Behind the upper edge of a service hatch in an oven's side wall, something must receive the hatch's two M4 screws and hold the hatch flush with the wall. Both hatch and wall are 1 mm steel sheet. From the middle of the hatch's upper edge, the screws lie 147 mm to either side and 15 mm down; the wall's opening ends 1.2 mm above that edge. The hatch is 324 mm wide and weighs about 1 kg, which hangs on the screws, as hooks at its foot only keep it from swinging out. Its side flanges, 10 mm deep, begin 28 mm below the upper edge, and a nut on the wall's inside begins 26 mm above it. The screws are worked from outside only. A welding shop builds 1,200 ovens a year, each with one such hatch.

Since hatch and wall are equally thick, one flat strip behind both brings their faces level. It is laser cut from 1.5 mm DC01, welded to the wall's inside and powder coated with the cabinet.

The strip is 38 mm high. It rises 14 mm above the hatch's edge, which leaves 12.8 mm of lap on the wall for the welds, and it reaches 24 mm down behind the hatch. There it stops 4 mm short of the hatch's side flanges; without that gap they would strike it, as the strip is as wide as the hatch, 324 mm.

A thread cut in 1.5 mm sheet would give M4 only two turns, and no hand can hold a loose nut behind a closed hatch. So two holes of 5.4 mm take clinch nuts, 294 mm apart and 9 mm from the lower edge.

The part in FreeCAD (millimetres):

```python
"""Hatch ledge."""

import FreeCAD as App
import Part
from FreeCAD import Vector

CLINCH = {3: (4.2, 6.3, 1.5), 4: (5.4, 7.9, 2), 5: (6.4, 8.7, 2)}  # hole, body, height
FRAME_T = 1.5
COVER_SCREW_IN = 15
LEDGE_W = 38
LEDGE_IN = 24
HATCH_W = 324
width = HATCH_W

strip = Part.makeBox(width, LEDGE_W, FRAME_T, Vector(-width / 2, -LEDGE_IN, 0))
corners = [e for e in strip.Edges if e.BoundBox.ZLength > FRAME_T / 2]
strip = strip.makeFillet(2, corners)

holes = [
    Part.makeCylinder(CLINCH[4][0] / 2, FRAME_T, Vector(x, -COVER_SCREW_IN, 0))
    for x in (-width / 2 + COVER_SCREW_IN, width / 2 - COVER_SCREW_IN)
]
strip = strip.cut(holes)

result = strip
Part.show(result)
```
